- An emergency stop button stands on a thin plastic ledge of a robot's cover. People hit it hard, and this part keeps the ledge from flexing or cracking.
- Datum: the middle of the button's hole.
- Ledge: ABS, 3 mm thick, with a 22.3 mm hole.
- Button: a 22 mm threaded neck through the hole, a flange 38 across on top, and a nut 27 across flats from below.
- Blow: 400 N on the button's head.
- The ledge's underside is flat for 40 mm round the datum.
- Inside the cover, dry. Two to a robot, 120 a year.

The ledge is strong enough in area but soft. A stiff disc under it makes the two bend together and carries the blow out to a wider circle, but only if it is glued to the ledge.

The button's own nut alone would not hold it well enough. A blow pushes the middle of the ledge down, the ledge would lift off the disc's rim, and outside the button's flange the disc would add nothing. So the disc's whole upper face is glued to the ledge with a tough two-part acrylic adhesive for ABS and aluminium; the nut holds it while it sets. As the two bend together they shear the glue. At the flange's edge 400 N passes through 119 mm of circumference and 5 mm of ledge and disc, which makes about 0.7 N/mm², and such a glue holds several N/mm². At the disc's rim the ledge also peels at the glue, which this sum does not cover, so a glued ledge must first be shown to take the 400 N blow without letting go or cracking.

Stiffness goes with E·t³. For 2 mm of aluminium that is 70 × 8 = 560, against 2.3 × 27 = 62 for the ABS, so a thin disc, once glued, adds at least nine times the ledge's own stiffness.

At 70 mm diameter it reaches 16 mm past the button's flange all round, and stays 5 mm inside the flat area.

The hole is 23 mm, slightly larger than the ledge's, so the ledge locates the button and the disc needs no alignment.

It is laser-cut from 5052 sheet, with no second operation.

CAD program (FreeCAD, mm):

```python
"""Stop plate."""

import FreeCAD as App
import Part
from FreeCAD import Vector

STOP_HOLE = 22.3
STOP_PLATE, STOP_PLATE_SHEET = 70, 2  # spreads a blow on the button; its whole upper face is glued under the ledge


def ring(bore, d, z0, z1):
    base = Vector(0, 0, z0)
    return Part.makeCylinder(d / 2, z1 - z0, base).cut(Part.makeCylinder(bore / 2, z1 - z0, base))


def make_stop_plate():
    return ring(STOP_HOLE + 0.7, STOP_PLATE, 0, STOP_PLATE_SHEET)


result = make_stop_plate()
Part.show(result)
```
